Top of a drone motor whose outside turns. The part joins a magnet ring to the shaft and carries the propeller.

Heights are measured down from its top face.

- Magnet ring: steel, 152 mm outside, 145 mm bore, end face at 11 mm. The magnets in its bore start at 15.5 mm.
- Shaft: seat 22.07 mm in diameter, with a 26 mm head resting on the top face.
- Upper bearing: inner ring, 20 to 27 mm in diameter, face at 16 mm.
- Windings reach up to 10 mm below the top, at radii of 46 to 65 mm.
- Propeller hub: four M5 screws at (±12, ±21) from the axis.
- Peak torque 29 N m, thrust 580 N, up to 2,460 rpm.
- The windings need cooling air.
- Storage at −20 °C must not loosen anything. Rain and hosing.

Make 600 a year.

Torque comes in at the rim and leaves at the propeller screws, while thrust goes straight into the shaft's head. So only the middle needs to be thick: 10 mm out to a radius of 31 mm, for the M5 threads. Beyond that a 2.5 mm web is enough, since 29 N m gives 2 MPa of shear at its inner edge. It clears the windings by 7.5 mm.

I turn it from 6061-T6, which is light and keeps the fits concentric. A thin sleeve reaches down to the bearing's inner ring. The 22 mm bore grips the shaft by 0.07 mm.

A 4 mm spigot presses into the steel ring with 0.08 mm of interference. Cooling by 40 K costs 0.07 mm of that, so two 1.5 mm pins hold the torque in frost. Sixteen slots of 21 × 6 mm, milled through the rim, let air past the windings. The pins sit between slots.

CAD program (build123d, mm):

```python
"""Rotor cap. The motor's axis is z, pointing up; the top face lies at z = 102."""

from functools import cache
from build123d import *

BELL_D = 152
YOKE_BORE = 145
BELL_SEAM = 91
BELL_TOP = 102
VENTS, VENT_L, VENT_H, VENT_Z = 16, 21, 6, 96
BEARING_W = 12
BEARING_Z = (44, 74)
YOKE_PIN_D, YOKE_PIN_L, YOKE_PIN_SUNK = 1.5, 12, 5  # the pins enter the cap before its spigot does, and so clock it
YOKE_PINS = [Vector(s * (BELL_D + YOKE_BORE) / 4, 0, BELL_SEAM).rotate(Axis.Z, 180 / VENTS) for s in (-1, 1)]
HUB_SCREWS = [(x, y) for x in (-12, 12) for y in (-21, 21)]
Z = Vector(0, 0, 1)
CUT = Mode.SUBTRACT


def outline(points, plane=Plane.XY):
    """A closed sketch; a third number on a point rounds that corner."""
    with BuildSketch(plane) as sketch:
        Polygon(*[p[:2] for p in points], align=None)
        for p in points:
            if len(p) > 2:
                fillet(sketch.vertices().sort_by_distance((p[0], p[1], 0))[0], p[2])
    return sketch.sketch


def turned(profile, at=(0, 0, 0), way=Z, mode=Mode.ADD):
    """Revolves an outline (radius, height) about an axis."""
    base = Plane(at, z_dir=way)
    revolve(outline(profile, Plane(at, base.x_dir, -base.y_dir)), Axis(at, way), mode=mode)


def rod(d, at, way, length, mode=Mode.ADD):
    """A cylinder from a point, or from each of a list of points."""
    with Locations(*[Plane(p, z_dir=way) for p in (at if isinstance(at, list) else [at])]):
        Cylinder(d / 2, length, align=(Align.CENTER, Align.CENTER, Align.MIN), mode=mode)


def hole(d, at, way, depth):
    rod(d, at, way, depth, CUT)


def rotor_cap_blank():
    r, spigot, low = BELL_D / 2, YOKE_BORE / 2 + 0.04, BEARING_Z[1] + BEARING_W
    with BuildPart() as cap:
        turned([(11, low), (13.5, low), (13.5, 92), (31, 92), (31, 99.5), (70, 99.5), (70, 87), (spigot - 0.5, 87), (spigot, 87.5), (spigot, BELL_SEAM), (r, BELL_SEAM), (r, BELL_TOP - 1), (r - 1, BELL_TOP), (11.5, BELL_TOP), (11, BELL_TOP - 0.5)])
    return cap.part


@cache
def make_rotor_cap():
    with BuildPart() as cap:
        add(rotor_cap_blank())
        hole(YOKE_PIN_D, YOKE_PINS, Z, YOKE_PIN_L - YOKE_PIN_SUNK + 1)
        with BuildSketch(*[Plane.YZ.rotated((0, 0, 360 / VENTS * k)).offset(66) for k in range(VENTS)]):
            with Locations((0, VENT_Z)):
                SlotOverall(VENT_L, VENT_H)
        extrude(amount=12, mode=CUT)
        for x, y in HUB_SCREWS:
            hole(5, (x, y, BELL_TOP), -Z, 12)
    return cap.part


result = make_rotor_cap()
```
